- Where: between the two side rails of a lifting frame that carries a tilting patient table.
- Job: hold the rails together, and carry the pad on which the table lands when it is level.
- Datum: midway between the rails, at the height of their undersides.
- Rails: box sections 40 wide and 60 high, inner faces 294 mm apart.
- Landing pad: 100 x 50 x 8 mm, long side across, its underside 40 mm above the datum. Two M4 screws, 40 mm to each side.
- Load: two plates, 8 mm thick and 20.5 mm to each side, press on the pad with 4,000 N together when someone sits at the table's head end.
- Below: at the frame's lowest position an actuator passes 27 mm under the rails.
- 150 needed a year.

The pad's underside must lie 40 mm above the rails' undersides. A 40 x 60 tube laid on its wide side gives that height with its bottom flush with the rails, so nothing hangs toward the actuator. The flat of its top is 50 mm wide between the corner radii, just what the pad needs.

Each plate brings 2,000 N at 126.5 mm from the rail, or 253 N m. With 3 mm walls the section modulus is about 6,800 mm³ in this position, so the stress is about 37 MPa. S235 is ample.

It is sawn square to 294 mm and welded between the rails. Two M4 threads, 80 mm apart in the top wall, hold the pad. They also let the air out while the ends are welded, so no separate vent is drilled.

The part in CadQuery (millimetres):

```python
"""Frame cross. Its origin is the middle of the tube, 20 above the brief's datum; x runs from rail to rail and y points up."""

import cadquery as cq

SIDES = (-1, 1)  # the patient's right and left
FRAME_TUBE = (40, 60, 3, 5)
BUSH_FLANGE = 1.5
BUSH_BOSS = 34
PIN_BOSS = 52
PIVOT_GAP = 2
BUSHED = BUSH_BOSS + 2 * BUSH_FLANGE
RAIL_X = 260
ARM_X = RAIL_X - PIN_BOSS / 2 - PIVOT_GAP - BUSHED / 2
FRAME_X = ARM_X - BUSHED / 2 - PIVOT_GAP - PIN_BOSS / 2
FRAME_CROSS = 2 * FRAME_X - FRAME_TUBE[0]
REST_SCREWS = 80


def tube(size, length):
    """A length of box tube along x."""
    wide, high, wall, r = size
    bore = cq.Workplane().box(length, wide - 2 * wall, high - 2 * wall).edges("|X").fillet(r - wall)
    return cq.Workplane().box(length, wide, high).edges("|X").fillet(r).cut(bore)


cross = (
    tube(FRAME_TUBE, FRAME_CROSS)
    .copyWorkplane(cq.Workplane("XZ", origin=(0, FRAME_TUBE[0] / 2, 0)))
    .pushPoints([(side * REST_SCREWS / 2, 0) for side in SIDES])
    .circle(4 / 2)
    .cutBlind(FRAME_TUBE[2])
)

result = cross
```
